Resin drips must not reach the guide rail in the left part of a printer's lift column, and this piece closes that part of its front. Measured from the column's lower left corner, the column is 386 mm high, and M3 threads lie 9 and 27 mm in, at heights of 4.5 and 380. A rib of the moving saddle comes out through the front, its left face 35.5 mm in, and runs up and down. A table fixed to the rib passes 3 mm in front of the column between heights of 24 and 367. The piece bears no load but a hand's touch. The shop's deburring tumbler takes pieces up to 300 mm long. The yearly need is 20.

This is a plain cover, so I cut it by laser from 2 mm 5052 sheet. The table passes 3 mm off the column, which leaves 1 mm of air; a 3 mm sheet would rub.

It is 386 mm long and 34.75 wide, so its edge stops 0.75 mm short of the rib. That keeps the slot narrow against drips without touching. Four 3.4 mm holes match the threads. They lie above and below the table's path, so ordinary button heads can stand proud there.

At 386 mm it is too long for the tumbler. The strip is taped down on the mill instead, and its edges are broken on both sides before anodising.

The model, in FreeCAD:

```python
"""Left strip, lying flat: y runs up the column from its lower end, z points out of its front, and x = 0 lies 58 to the right of the column's left edge."""

import FreeCAD as App
import Part
from FreeCAD import Vector

CLEARANCE = {3: 3.4, 4: 4.5, 5: 5.5, 6: 6.6}
COLUMN_LEFT = -58
COLUMN_H = 386
COLUMN_TOP_WALL = 12
STRIP_T = 2
GUIDE_X = 19.5
SLOT_W = 7.5
STRIP_SCREWS = (-49, -31)
STRIP_SCREW_ZS = (4.5, COLUMN_H - COLUMN_TOP_WALL / 2)
STRIP_EDGES = (COLUMN_LEFT, -GUIDE_X - SLOT_W / 2)


def strip_holes():
    return [(x, z) for x in STRIP_SCREWS for z in STRIP_SCREW_ZS]


left, right = STRIP_EDGES
part = Part.makeBox(right - left, COLUMN_H, STRIP_T, Vector(left, 0, 0))
holes = [Part.makeCylinder(CLEARANCE[3] / 2, STRIP_T + 2, Vector(x, y, -1)) for x, y in strip_holes()]
part = part.cut(holes)

result = part
Part.show(result)
```
